Closing the rear of a hosed-down servo motor, this piece holds the floating rear bearing and the encoder; z runs rearward from the frame's end face. The frame is 128 mm square with hollow corners, a 113.6 mm register 2.8 mm deep and four M5 threads at radius 66, 30° round from each flat's middle; a 20 × 47 × 14 bearing starts at z = 9 with a 2.5 mm spring behind it and brings 450 N; the encoder sits at z = 29 on a 22 mm pilot with four M3 screws at radius 29.5; its cover, 84 mm inside and 98 outside, seals at z = 26 with four M4 screws at radius 50.5. A terminal box stands 63 mm above the axis, centred 13.5 mm aside at z = 4, with two M4 screws 14 mm apart at z = 7 and a 10 mm lead hole at z = 12.5, while coil ends and loose leads need the space inside. The protective earth takes an M4 screw inside at radius 35, and the winding's thermistor lead passes to the encoder by a 6.6 mm hole opposite, at radius 34.5; 20,000 a year.

One casting can hold the bearing, encoder, cover and terminal box true to each other, so I die-cast it in A380 and turn the fits.

The bearing seat is 47 mm across and 16.5 mm deep: 14 for the bearing and 2.5 for its spring. A wall of 3.3 to 4 mm round it is ample for 450 N. The 22 mm encoder bore is turned on the same axis, through a 3.5 mm web.

A 113.56 mm spigot centres the bracket. It is four arcs and not a full ring, which leaves the room between them to coils and leads. Outer walls round the room are 5.6 to 5.9 mm at the flats, and at least 4.6 mm under the terminal box's seat. Holes leave less: 3.1 mm over an M5 screw's hole at the seat's edge, and 2.3 mm between the four blind cored holes and the hollow corners.

The cover slips over an 83.7 mm platform. Outside it, a groove 1.5 mm deep takes a 2 mm O-ring cord. The terminal box gets a milled seat up to 1 mm below the top flat, with a thickened pad inside for its two screws.

The part in build123d (millimetres):

```python
"""Smooth rear bracket."""

import math
from functools import cache
from build123d import *

class Sizes:
    """A group of named sizes."""

    def __init__(self, **sizes):
        self.__dict__.update(sizes)


ADD, CUT = Mode.ADD, Mode.SUBTRACT
STOCK = 0.5  # on the machined faces of castings
LEAD = 0.5  # lead-in chamfers
SLIP = 0.04  # off a spigot's diameter
COARSE = {2.5: 0.45, 3: 0.5, 4: 0.7, 5: 0.8, 6: 1.0, 8: 1.25}
CLEAR = {2.5: 2.9, 3: 3.4, 4: 4.5, 5: 5.5, 6: 6.6}
ENCODER_THREAD = 6
COVER_THREAD = 7
CORE_70 = Sizes(rotor=35, bore=35.8, shoe=37.8, shoe_w=15.6, root=49.5, floor=50.9, tooth=9.5, peg=53.4, rim=55, flat=30.5, magnet=22.5, magnet_edge=1.5,
                seat=30, light_r=22.5, light=7, disc=62, rear_bearing=(20, 47, 14), rear_shoulder=26)
ROUND_STACK = 113
LATE_REGISTER = Sizes(d=113.6, depth=2.8)
SPRING_ROOM, BEARING_WALL, BOSS_WALL = 2.5, 3.5, 4
ENCODER = Sizes(pilot=22, pilot_h=2, d=51.5, wall=2, floor=2.5, height=25.5, room=16.5, lip=8, lip_bore=10.5, bearing_z=9.5, bearing=(6, 13, 5), shim=(6, 8, 0.5), seat=13.03, tube=19,
                ear_r=29.5, ear=6.4, post_r=23.5, post=6, post_angle=30, emitter=4.7, emitter_rim=5.4, emitter_seat=5.6, emitter_z=12, emitter_angle=330, lead_slot=2.6, lead_run=12.5, track=17.5)
SENSOR_LEAD = (34.5, 6.6)  # radius and size of the hole that passes the thermistor's plug
O_CORD, GROOVE, GROOVE_DEPTH = 2, 3.175, 1.5
SHELL_18 = Sizes(flange=35, pitch=27, thread=28.6, back=25, panel=26, pins=4, pin=2.4, pin_r=6)
FLOOR = 4
HOUSED = Sizes(size=130, circle=145, hole=9, pilot=110, hollow=39, hollow_r=12, tie_r=66, tie_angle=30, tie=5, tie_thread=15, spigot=3, room=107, arm=46, bay=(101, 68), wall=5.5,
               platform=83.7, o_ring=88, cover_screw_r=50.5, earth=(35, 4), lead_hole=10)
FINNED = Sizes(half=63, side_room=(110, 54), plate=7.5, front=13, pad=20, corner_r=14, corner=0, pilot_h=6, face=-4, face_d=104, tie_seat=6, notch=0, bearing_z=4.5,
               bearing=(30, 55, 13), collar=36, seal=(30, 42, 6), retainer=(46, 96, 4), keep=4, keep_r=43, keep_angles=(30, 150, 270), keep_seat=4, frame=94, rear=6, encoder=9,
               power=(0, 86), power_y=63, box=20, box_w=38.6, box_screw=3, lead_z=96.4, block_y=61.5, ribs=36)
SMOOTH = Sizes(half=64, side_room=(117, HOUSED.arm), plate=8, front=16, pad=0, corner_r=0, corner=163, pilot_h=3, face=-2, face_d=87, tie_seat=6, notch=11.113, bearing_z=6.7,
               bearing=(25, 52, 15), collar=33, seal=(24, 42, 6), retainer=(46, 88, 4), keep=4, keep_r=39, keep_angles=(45, 135, 225, 315), keep_seat=6.7, frame=58, rear=26, encoder=29,
               power=(-13.5, 78), power_y=63, box=25, box_w=35.6, box_screw=4, lead_z=86.5, block_y=55, ribs=0)
BOX_SEAT = (38, 40)
BOX_FLOOR = Sizes(t=3, room=(30, 20), pitch=14, screw_z=3, pad_y=56.5, clear=0.5)
LUG = Sizes(x=10, w=7.5, length=23, y=75)  # beside the smooth motor's terminal box


def tan(degrees):
    return math.tan(math.radians(degrees))


def polar(r, degrees):
    return r * math.cos(math.radians(degrees)), r * math.sin(math.radians(degrees))


def circle_of(r, count, first=0):
    return [polar(r, first + k * 360 / count) for k in range(count)]


def corners(w, h):
    return [(w / 2, h / 2), (-w / 2, h / 2), (-w / 2, -h / 2), (w / 2, -h / 2)]


def draft(depth, inside=False):
    """Degrees of draft on an aluminium die casting's wall of that depth."""
    return math.ceil(570 / ((6 if inside else 12) * math.sqrt(abs(depth)))) / 10


def prism(sketch, z0, z1, taper=0, mode=ADD):
    """The sketch at z0, drawn to z1 and narrowing by taper."""
    for face in sketch.faces():
        solid = Solid.extrude(face if face.normal_at().Z > 0 else -face, (0, 0, abs(z1 - z0)))
        if taper:
            solid = solid.draft([side for side in solid.faces() if abs(side.normal_at().Z) < 0.01], Plane.XY, taper)
        add(Pos(0, 0, z0) * (solid if z1 > z0 else solid.mirror(Plane.XY)), mode=mode)


def rod(d, z0, z1, taper=0, mode=ADD):
    """A round of diameter d at z0, drawn to z1 and narrowing by taper."""
    height = abs(z1 - z0)
    radii = (d / 2, d / 2 - height * tan(taper))
    with Locations((0, 0, (z0 + z1) / 2)):
        if taper:
            Cone(*(radii if z1 > z0 else radii[::-1]), height, mode=mode)
        else:
            Cylinder(d / 2, height, mode=mode)


def turned(profile, mode=ADD):
    """Revolves a closed profile of (r, z), or (r, z, radius) where an arc leads to the point."""
    with BuildSketch(Plane.XZ) as section:
        with BuildLine():
            for a, b in zip(profile, profile[1:] + profile[:1]):
                RadiusArc(a[:2], b[:2], b[2]) if len(b) > 2 else Line(a[:2], b[:2])
        make_face()
    add(Solid.revolve(section.sketch.face(), 360, Axis.Z), mode=mode)


def drilled(d, z0, z1, point=True):
    """A hole from z0 to z1, with the drill's point beyond."""
    tip = math.copysign(d / 2 / tan(70), z1 - z0) * point
    turned([(0, z0), (d / 2, z0), (d / 2, z1), (0, z1 + tip)], CUT)


def tap_drill(d):
    return round(d - COARSE[d] + 0.001, 1) if d > 2.5 else d - COARSE[d]


def tap_room(d):
    """Drilled depth beyond a blind thread."""
    return 3 * COARSE[d]


def tapped(d, z0, z1):
    """A blind thread from z0 to z1."""
    rod(d, z0, z1, mode=CUT)
    drilled(tap_drill(d), z0, z1 + math.copysign(tap_room(d), z1 - z0))


def on_top(x, y, z):
    """The place on a face that looks toward +y, with z pointing out of it."""
    return Pos(x, y, z) * Rot(-90, 0, 0)


def rounded(w, h, radius, at=(0, 0), turn=0):
    with BuildSketch() as sketch:
        with Locations(at):
            RectangleRounded(w, h, radius, rotation=turn)
    return sketch.sketch


def hollow_square(half):
    """The bracket's section: a square whose corners leave room for the motor's mounting bolts."""
    with BuildSketch() as sketch:
        Rectangle(2 * half, 2 * half)
        with Locations(*corners(4 * HOUSED.hollow, 4 * HOUSED.hollow)):
            RectangleRounded(2 * HOUSED.hollow, 2 * HOUSED.hollow, HOUSED.hollow_r, mode=CUT)
        fillet([v for v in sketch.vertices() if max(abs(v.X), abs(v.Y)) > half - 0.01], 2)
    return sketch.sketch


def cross_room(h):
    """The room in the bracket. It reaches out toward each flat, and leaves a sealing land round it."""
    with BuildSketch() as sketch:
        for turn, arm in ((0, h.side_room), (90, (2 * (h.half - HOUSED.wall), HOUSED.arm))):
            Rectangle(HOUSED.room - 1, HOUSED.arm, rotation=turn + 45)
            Rectangle(*arm, rotation=turn)
            Rectangle(*HOUSED.bay, rotation=turn)
        fillet(sketch.vertices(), 1.8)
    return sketch.sketch


def boss_profile(core, encoder):
    """The rear bearing's boss as cast, seen from the room in front of it."""
    r, web = core.rear_bearing[1] / 2, encoder - BEARING_WALL
    mouth = web - SPRING_ROOM - core.rear_bearing[2]
    return [(0, web - STOCK), (r - 2.4 * STOCK, web - STOCK), (r - STOCK, mouth), (r + BOSS_WALL - 0.7, mouth), (r + BOSS_WALL, web - 0.8), (r + BOSS_WALL + 0.8, web)]


def rear_seat_cut(core, encoder):
    """The rear bearing's seat, and the bore that centres the encoder."""
    r, web, pilot = core.rear_bearing[1] / 2, encoder - BEARING_WALL, ENCODER.pilot / 2
    mouth = web - SPRING_ROOM - core.rear_bearing[2]
    return [(0, mouth), (r + LEAD, mouth), (r, mouth + LEAD), (r, web), (pilot, web), (pilot, encoder + 1), (0, encoder + 1)]


def encoder_holes(encoder):
    """Threads for the encoder, and the way for the thermistor's lead."""
    with Locations(*circle_of(ENCODER.ear_r, 4, 45)):
        tapped(3, encoder, encoder - ENCODER_THREAD)
    with Locations(polar(SENSOR_LEAD[0], 180)):
        rod(SENSOR_LEAD[1], encoder - BEARING_WALL - 0.3, encoder + 1, mode=CUT)


def o_ring_groove(bore, z):
    middle = (bore + O_CORD) / 2
    turned([(middle + dr, z + dz) for dr, dz in ((-GROOVE / 2, 0), (-GROOVE / 2, -GROOVE_DEPTH), (GROOVE / 2, -GROOVE_DEPTH), (GROOVE / 2, 0))], CUT)


def tie_points(turn=0):
    return circle_of(HOUSED.tie_r, 4, HOUSED.tie_angle + turn)


def free_lobes():
    return tie_points(90 - 2 * HOUSED.tie_angle)


def register_diameter(h, way):
    """The frame's bore round a spigot that points that way: 1 at the front bracket, -1 at the rear one."""
    return LATE_REGISTER.d if h is SMOOTH and way < 0 else ROUND_STACK


def spigot_diameter(h, way):
    return register_diameter(h, way) - SLIP


def spigot_arcs():
    """The four lands, as cast, that centre a bracket in the frame."""
    with BuildSketch() as sketch:
        with Locations(*corners(HOUSED.bay[1] + 16, HOUSED.bay[1] + 16)):
            Rectangle(20, 20)
        Circle(ROUND_STACK / 2 + 1.5 * STOCK, mode=Mode.INTERSECT)
    return sketch.sketch


def spigot_cut(h, face, way):
    """What the lathe takes off the face that bears on the frame, and its spigot."""
    r, top = spigot_diameter(h, way) / 2, face + way * HOUSED.spigot
    return [(r - LEAD, top + way), (r - LEAD, top), (r, top - way * LEAD), (r, face), (HOUSED.size, face), (HOUSED.size, top + way)]


def box_screws(h):
    """x and z of the screws that hold the terminal box; z counts here from the motor's mounting face, 74 ahead of this bracket's z = 0."""
    places = corners(SHELL_18.pitch, SHELL_18.pitch) if h is FINNED else [(side * BOX_FLOOR.pitch / 2, BOX_FLOOR.screw_z) for side in (-1, 1)]
    return [(h.power[0] + x, h.power[1] + z) for x, z in places]


def box_seat(h, z0, holes=True):
    """Seat, threads and lead hole for the terminal box, in a piece that starts at z0; without holes, only the room under its overhang."""
    with Locations(on_top(h.power[0], h.power_y, h.power[1] - z0)):
        prism(rounded(*BOX_SEAT, 3.175), 0 if holes else -BOX_FLOOR.clear, 2, mode=CUT)
    if holes:
        with Locations(*[on_top(x, h.power_y, z - z0) for x, z in box_screws(h)]):
            rod(h.box_screw, 0, -12, mode=CUT)
        with Locations(on_top(h.power[0], h.power_y, h.lead_z - z0)):
            rod(HOUSED.lead_hole, 0, -12, mode=CUT)


@cache
def housed_rear_casting(h):
    """z = 0 is the face that bears on the frame."""
    end, floor, web = h.rear + STOCK, h.rear - FLOOR, h.encoder - BEARING_WALL
    with BuildPart() as casting:
        prism(hollow_square(h.half), -STOCK, end, draft(h.rear))
        prism(spigot_arcs(), -STOCK, -HOUSED.spigot, draft(HOUSED.spigot))
        rod(HOUSED.platform + 3 * STOCK, h.rear, h.encoder + STOCK, draft(h.encoder - h.rear))
        if h is SMOOTH:
            prism(rounded(LUG.w + 0.4, 14, 1.5, (LUG.x, LUG.y - 7)), -STOCK, LUG.length, draft(h.rear))
        prism(cross_room(h), -HOUSED.spigot, floor, draft(floor + HOUSED.spigot, True), CUT)  # room for the leads
        rod(HOUSED.platform - 6, floor, web, 20, CUT)
        turned(boss_profile(CORE_70, h.encoder) + [(0, web)])
        with Locations(*circle_of(HOUSED.cover_screw_r, 4, 45)):
            rod(9.4, floor, floor - 7.5, 5)
        with Locations(*circle_of(ENCODER.ear_r, 4, 45)):
            rod(8, web, web - 6, draft(6, True))
        with Locations((HOUSED.earth[0], 0)):
            rod(10, web, web - HOUSED.earth[1], 5)
        rod(ENCODER.pilot - 2 * STOCK, web - STOCK, h.encoder + STOCK, draft(BEARING_WALL + 1, True), CUT)
        with Locations(*tie_points()):
            rod(HOUSED.tie, -STOCK, min(h.rear / 2, 13), draft(h.rear / 2, True), CUT)
            rod(HOUSED.tie, end, max(h.rear / 2, end - 13), draft(h.rear / 2, True), CUT)
        with Locations(*circle_of(HOUSED.cover_screw_r, 4, 45)):
            rod(tap_drill(4) - 0.1, end, end - 6.5, draft(6.5, True), CUT)
        if h is SMOOTH:
            pad = rounded(BOX_FLOOR.pitch + 9, 6, 2, (h.power[0], BOX_FLOOR.pad_y + 2.3))  # for the terminal box's screws
            prism(pad, floor, box_screws(h)[0][1] - h.front - h.frame - 4.5, draft(floor - 5, True))
            with Locations(*free_lobes()):
                rod(7.5, -STOCK, floor, draft(floor, True), CUT)
    return casting.part


h = SMOOTH

r, web = HOUSED.platform / 2, h.encoder - BEARING_WALL
with BuildPart() as bracket:
    add(housed_rear_casting(h))
    turned(spigot_cut(h, 0, -1), CUT)
    turned([(0, h.encoder + 2), (0, h.encoder), (r - LEAD, h.encoder), (r, h.encoder - LEAD), (r, h.rear), (HOUSED.size, h.rear), (HOUSED.size, h.encoder + 2)], CUT)
    turned(rear_seat_cut(CORE_70, h.encoder), CUT)
    o_ring_groove(HOUSED.o_ring, h.rear)
    with Locations(*tie_points()):
        rod(CLEAR[HOUSED.tie], 0, h.rear, mode=CUT)
    with Locations(*circle_of(HOUSED.cover_screw_r, 4, 45)):
        tapped(4, h.rear, h.rear - COVER_THREAD)
    with Locations((HOUSED.earth[0], 0)):
        rod(4, web - HOUSED.earth[1], h.encoder, mode=CUT)
    encoder_holes(h.encoder)
    if h is SMOOTH:
        box_seat(h, h.front + h.frame)

result = bracket.part
```
